- One of 16 strips that form the surface of a wooden table hung on a balcony railing.
- Two long rails carry it, 18 wide and 30 mm deep, with 374 mm between their inner sides. Its upper face is flush with theirs.
- Halfway along, a batten 70 mm wide supports it from below. The batten's top is 10 mm under the table's face.
- The slats lie 34.8 mm apart, centre to centre. Gaps of 2 to 5 mm must stay open in wet and dry weather, for rain.
- A single slat may carry 150 N anywhere.
- No fastener may show on the table's face.
- 160,000 a year, so every second of handling counts.

At 160,000 a year the slat has to be one moulded strip with the same cut at both ends. I choose acacia, 31 x 10 mm. The thickness fills the space above the batten, and the width leaves a 3.8 mm gap. A strip this narrow swells by only about half a millimetre, so the gap stays open.

Between rail and batten the span is 152 mm. 150 N in the middle gives 5.7 Nm on 517 mm³, or 11 MPa.

Each end has a glued tenon, 10 mm long and 24.8 x 5.8 mm, so nothing shows. It is flush with the slat's underside, which leaves a 4.2 mm shoulder above it and a lip of the same order in the rail. Its tip is rounded to 1.5 mm, so that 16 slats find their mortises together in the press. The long edges and the upper ends have the same radius.

The model, in FreeCAD:

```python
"""Slat."""

import FreeCAD as App
import Part
from FreeCAD import Vector

STOCK = 18  # thickness of most strips
SLAT_TENON = (10, 25, 6)
GLUE_GAP = 0.2
TENON_R = 2.5  # corners of tenon and mortise
TOP_W = 410
SLAT_W = 31
SLAT_R = 1.5
SLAT_T = 10
SLAT_L = TOP_W - 2 * STOCK
SLAT_TENON_Y = SLAT_T - (SLAT_TENON[2] - GLUE_GAP) / 2  # barefaced: flush with the slat's back


def tenons(size, between, z, lead_in):
    """Tenons on shoulders that lie `between` apart."""
    length, width, thickness = size
    width -= GLUE_GAP
    thickness -= GLUE_GAP
    tenon = Part.makeBox(
        length, width, thickness, Vector(between / 2, -width / 2, z - thickness / 2)
    )
    tenon = tenon.makeFillet(TENON_R, [e for e in tenon.Edges if e.BoundBox.XLength > 1])
    end = max(tenon.Faces, key=lambda f: f.CenterOfMass.x)
    tenon = tenon.makeFillet(lead_in, end.Edges)
    return [tenon, tenon.mirror(Vector(0, 0, 0), Vector(1, 0, 0))]


slat = Part.makeBox(SLAT_L, SLAT_W, SLAT_T, Vector(-SLAT_L / 2, -SLAT_W / 2, -SLAT_T / 2))
long_edges = [e for e in slat.Edges if e.BoundBox.XLength > 1]
top_end_edges = [e for e in slat.Edges if e.BoundBox.YLength > 1 and e.CenterOfMass.z > 0]
slat = slat.makeFillet(SLAT_R, long_edges + top_end_edges)
slat = slat.multiFuse(
    tenons(SLAT_TENON, SLAT_L, z=SLAT_T / 2 - SLAT_TENON_Y, lead_in=SLAT_R)
).removeSplitter()

result = slat
Part.show(result)
```
